An optical encoder is built onto the rear bracket of a servo motor. This piece carries its detector board. Heights count from the bracket's deck; x and y from the shaft's axis.

- Bracket: a boss 22 across and 1.5 high, with a 0.3 chamfer round its top, centres the piece. A pocket in the deck at (14.2, 0), 3.3 along x, 8.3 along y and 4.8 deep, can clock it; it is one of six alike, 60° apart about the shaft.
- Detector board: underside at 3.2, 11 wide, from y = -6.6 to -17.1, with 1.7 holes at (±3.7, -8.5). It must shift 0.2 each way before it is glued. Pin tails hang 0.7 below it at y = -15.9.
- Dust cap: stands at 3.2 too, 29.4 outside and 27 inside, and needs centring.
- A 10 mm shim on the shaft must pass through the middle.
- Two M2 screws pass at ±(13.86, 8).
- It may reach 100 °C and must not creep out of place.

Position in heat matters most, so I mould it in PPS with 40% glass, which stays stiff and stable at 100 °C. The mould parts at the face that carries the board.

The piece is a disc 29.4 mm across, like the cap, which ends short of the pin tails. Underneath, a 22.2 mm recess fits the boss and is 1.7 mm deep, so the piece rests on the deck and not on the boss. That leaves a 1.5 mm floor, with an 11 mm hole that lets the shim through. A key 7.6 x 1.2 mm drops into the pocket. The recess has 0.1 mm of play each way on the boss, so the piece is glued to the deck before the board is aligned. Key and screws would also fit with the piece turned by 180°, so check that the board's pegs lie toward -y before the glue sets.

On top, two 1.3 mm pegs stand in the board's 1.7 mm holes, which gives the 0.2 mm of trim. A lip 26.8 mm across and 0.8 mm high centres the cap; it is open for 12 mm where the board lies. Two ears take the screws in 2.3 mm holes.

CAD program (FreeCAD, mm):

```python
"""Encoder base."""

import math
import FreeCAD as App
import Part
from FreeCAD import Vector

M2_CLEAR = 2.3
LEAD_IN = 0.3
CORE_DRAFT = 5
BOSS_D = 22
BOSS_H = 1.5
EAR_CIRCLE_R, EAR_ANGLE = 16, 30
ENCODER_SCREWS = [(s * EAR_CIRCLE_R * math.cos(math.radians(EAR_ANGLE)), s * EAR_CIRCLE_R * math.sin(math.radians(EAR_ANGLE))) for s in (1, -1)]
PLASTIC_DRAFT = 1
MOULD_R = 0.5
BASE_H, BASE_R, BASE_HOLE, EAR_R = 3.2, 14.7, 11, 2.4
BASE_LIP_H, BASE_LIP_W = 0.8, 1
MOULD_PLAY = 0.2  # on the diameter of each moulded fit
BASE_KEY_R, BASE_KEY_L, BASE_KEY_W = 13.6, 7.6, 1.2
SENSOR_W = 11
SENSOR_PEGS, SENSOR_PEG_D = [(-3.7, -8.5), (3.7, -8.5)], 1.3
HOLDER_WALL = 1.2  # of the dust cap

Z = Vector(0, 0, 1)


def line(a, b):
    return Part.LineSegment(a, b).toShape()


def arc(a, b, c):
    return Part.Arc(a, b, c).toShape()


def eared(radius, ear_r, fillet_r, z):
    """A disc with an ear at each of the encoder's two screws, the ears along X."""
    # centre of the fillet between disc and ear, and its ends and middle
    cy = ear_r + fillet_r
    cx = math.sqrt((radius + fillet_r) ** 2 - cy ** 2)
    centre = Vector(cx, cy, 0)
    to_disc = centre * (-1 / centre.Length)
    on_disc = centre + to_disc * fillet_r
    to_middle = to_disc + Vector(0, -1, 0)
    middle = centre + to_middle * (fillet_r / to_middle.Length)

    edges = []
    for s in (1, -1):
        def at(x, y):
            return Vector(s * x, s * y, z)

        edges += [
            line(at(cx, -ear_r), at(EAR_CIRCLE_R, -ear_r)),
            arc(at(EAR_CIRCLE_R, -ear_r), at(EAR_CIRCLE_R + ear_r, 0), at(EAR_CIRCLE_R, ear_r)),
            line(at(EAR_CIRCLE_R, ear_r), at(cx, ear_r)),
            arc(at(cx, ear_r), at(middle.x, middle.y), at(on_disc.x, on_disc.y)),
            arc(at(on_disc.x, on_disc.y), at(0, radius), at(-on_disc.x, on_disc.y)),
            arc(at(-on_disc.x, on_disc.y), at(-middle.x, middle.y), at(-cx, ear_r)),
        ]
    return Part.Wire(edges)


def key_outline(r, z):
    """A slot along Y with end radius r."""
    x, y = BASE_KEY_R, (BASE_KEY_L - BASE_KEY_W) / 2
    return Part.Wire([
        line(Vector(x + r, -y, z), Vector(x + r, y, z)),
        arc(Vector(x + r, y, z), Vector(x, y + r, z), Vector(x - r, y, z)),
        line(Vector(x - r, y, z), Vector(x - r, -y, z)),
        arc(Vector(x - r, -y, z), Vector(x, -y - r, z), Vector(x + r, -y, z)),
    ])


lip_r, pilot_r = BASE_R - HOLDER_WALL - MOULD_PLAY / 2, (BOSS_D + MOULD_PLAY) / 2

draft = BASE_H * math.tan(math.radians(PLASTIC_DRAFT))
base = Part.makeLoft([eared(BASE_R - draft, EAR_R - draft, 1 + draft, 0), eared(BASE_R, EAR_R, 1, BASE_H)], True, True)
base = base.rotated(Vector(0, 0, 0), Z, EAR_ANGLE)

# lip that centres the dust cap, open where the detector board lies; and the board's two pegs
draft = BASE_LIP_H * math.tan(math.radians(CORE_DRAFT))
top = BASE_H + BASE_LIP_H
lip = Part.makeCone(lip_r, lip_r - draft, BASE_LIP_H, Vector(0, 0, BASE_H))
lip = lip.cut(Part.makeCone(lip_r - BASE_LIP_W, lip_r - BASE_LIP_W + draft, BASE_LIP_H, Vector(0, 0, BASE_H)))
half_w = (SENSOR_W + 1) / 2
opening = Part.Face(Part.makePolygon([
    Vector(-half_w, 0, BASE_H),
    Vector(half_w, 0, BASE_H),
    Vector(half_w + draft, 0, top),
    Vector(-half_w - draft, 0, top),
    Vector(-half_w, 0, BASE_H),
])).extrude(Vector(0, -BASE_R, 0))
lip = lip.cut(opening)
pegs = [Part.makeCone(SENSOR_PEG_D / 2, SENSOR_PEG_D / 2 - draft, BASE_LIP_H, Vector(x, y, BASE_H)) for x, y in SENSOR_PEGS]

# key that clocks the base in one of the bracket's pockets
draft = BASE_KEY_W * math.tan(math.radians(CORE_DRAFT))
key = Part.makeLoft([key_outline(BASE_KEY_W / 2 - draft, -BASE_KEY_W), key_outline(BASE_KEY_W / 2, 0)], True, True)

part = base.multiFuse([lip, key] + pegs).removeSplitter()

# pocket for the encoder's boss, and the hole above it
pocket_h = BOSS_H + 0.2
corner = MOULD_R * (1 - math.sqrt(0.5))
fillet_start = Vector(pilot_r, 0, pocket_h - MOULD_R)
fillet_end = Vector(pilot_r - MOULD_R, 0, pocket_h)
section = Part.Wire(
    Part.makePolygon([
        fillet_end,
        Vector(BASE_HOLE / 2, 0, pocket_h),
        Vector(BASE_HOLE / 2, 0, BASE_H),
        Vector(0, 0, BASE_H),
        Vector(0, 0, 0),
        Vector(pilot_r + LEAD_IN, 0, 0),
        Vector(pilot_r, 0, LEAD_IN),
        fillet_start,
    ]).Edges
    + [arc(fillet_start, Vector(pilot_r - corner, 0, pocket_h - corner), fillet_end)]
)
part = part.cut(Part.Face(section).revolve(Vector(0, 0, 0), Z, 360))

for x, y in ENCODER_SCREWS:
    part = part.cut(Part.makeCylinder(M2_CLEAR / 2, BASE_H + 2, Vector(x, y, -1)))

result = part.removeSplitter()
Part.show(result)
```
